Design the spinning element that turns liquid into fine drops in a crop sprayer. It turns at 10,000 rpm about an upright axis. A fixed jet feeds it 0.2 L/min from the flange above, 19.5 mm from the axis and slanting 30 degrees inward. Drops should be even and under 100 microns with a spray mix of 0.03 N/m.

Its upright spindle comes down from above: 6 mm across, with two flats 5 mm apart over the last 2.5 mm, and an M3 thread in its end. The end stands 18.5 mm below a fixed flange of 56 mm. A thumb screw from below holds your part on, and users take it off for washing; it must not turn on the spindle while they do. The motor has little torque, so keep it light. Pesticides, daily cleaning. 400 a year.

Even drops need an even supply to the rim, so the inside of the cone has sixty grooves, each ending at its own tooth. The grooves deepen from 0.3 mm at the floor to 0.7 mm at the rim. Cutting sixty of them one by one would be slow and uneven; a mould repeats them exactly. Acetal resists the wash, runs true and is light.

The cone opens from 22 mm at the foot to 47 mm at the rim, 19 mm high, with a wall of about 1.5 mm that thins to 0.8 mm at the teeth. That rim makes drops of about (3.8/1,047) × √(0.03/(1,000 × 0.047)) = 0.000092 m, or 92 microns.

The spindle stands on a 2.5 mm floor. A 2 mm high hub round it has matching flats with 0.1 mm of play, so the cup can be held while the screw turns. A 3.1 mm hole passes the screw. The cone's flare lets the core draw straight out.

The part in CadQuery (millimetres):

```python
"""Atomizer cup. Its foot stands on z = 0; liquid climbs the grooves, and each groove sheds it from its own tooth."""

import math
import cadquery as cq

M3 = 3
CUP_D = 47
CUP_FOOT_D = 22
CUP_H = 19
CUP_WALL = 1.8
CUP_FLOOR = 2.5
CUP_GROOVES, GROOVE_DEEP, TOOTH_H, CUP_HUB, CUP_PLAY = 60, (0.3, 0.7), 0.8, (9, 2), 0.1  # grooves deepen from floor to rim
SPINDLE_D = 6
SPINDLE_FLATS = 5


def sin(degrees):
    return math.sin(math.radians(degrees))


def cos(degrees):
    return math.cos(math.radians(degrees))


def polar(radius, degrees):
    return radius * cos(degrees), radius * sin(degrees)


CUP_FLARE = (CUP_D - CUP_FOOT_D) / 2 / (CUP_H - 1)


def serrated(tip, root):
    return [polar(root if k % 2 else tip, 180 / CUP_GROOVES * k) for k in range(2 * CUP_GROOVES)]


def spindle_key(play, height):
    flats = cq.Workplane("XY").rect(2 * SPINDLE_D, SPINDLE_FLATS + play).extrude(height)
    return cq.Workplane("XY").circle((SPINDLE_D + play) / 2).extrude(height).intersect(flats)


def cup_room():
    """The inside of the cup: grooves from floor to rim, round a hub that takes the spindle's flats."""
    mouth_r = CUP_D / 2 - CUP_WALL + 0.6
    floor_r = mouth_r - CUP_FLARE * (CUP_H - CUP_FLOOR)
    floor, mouth = [serrated(r + deep / 2, r - deep / 2) for r, deep in zip((floor_r, mouth_r), GROOVE_DEEP)]
    hub = cq.Solid.makeCone(CUP_HUB[0] / 2, CUP_HUB[0] / 2 - 0.2, CUP_HUB[1], pnt=cq.Vector(0, 0, CUP_FLOOR))
    return (
        cq.Workplane("XY", origin=(0, 0, CUP_FLOOR))
        .polyline(floor).close()
        .workplane(offset=CUP_H - CUP_FLOOR)
        .polyline(mouth).close()
        .loft(ruled=True)
        .cut(cq.Workplane(obj=hub))
        .union(spindle_key(CUP_PLAY, CUP_HUB[1]).translate((0, 0, CUP_FLOOR)))
        .union(cq.Workplane("XY").circle(M3 / 2 + 0.05).extrude(CUP_FLOOR))
    )


teeth = cq.Workplane("XY").polyline(serrated(CUP_D / 2, CUP_D / 2 - TOOTH_H)).close().extrude(CUP_H)
cup = (
    cq.Workplane("XZ")
    .polyline([(0, 0), (CUP_FOOT_D / 2, 0), (CUP_D / 2 + CUP_FLARE, CUP_H), (0, CUP_H)])
    .close()
    .revolve(360, (0, 0, 0), (0, 1, 0))
    .intersect(teeth)
    .cut(cup_room())
)

result = cup
```
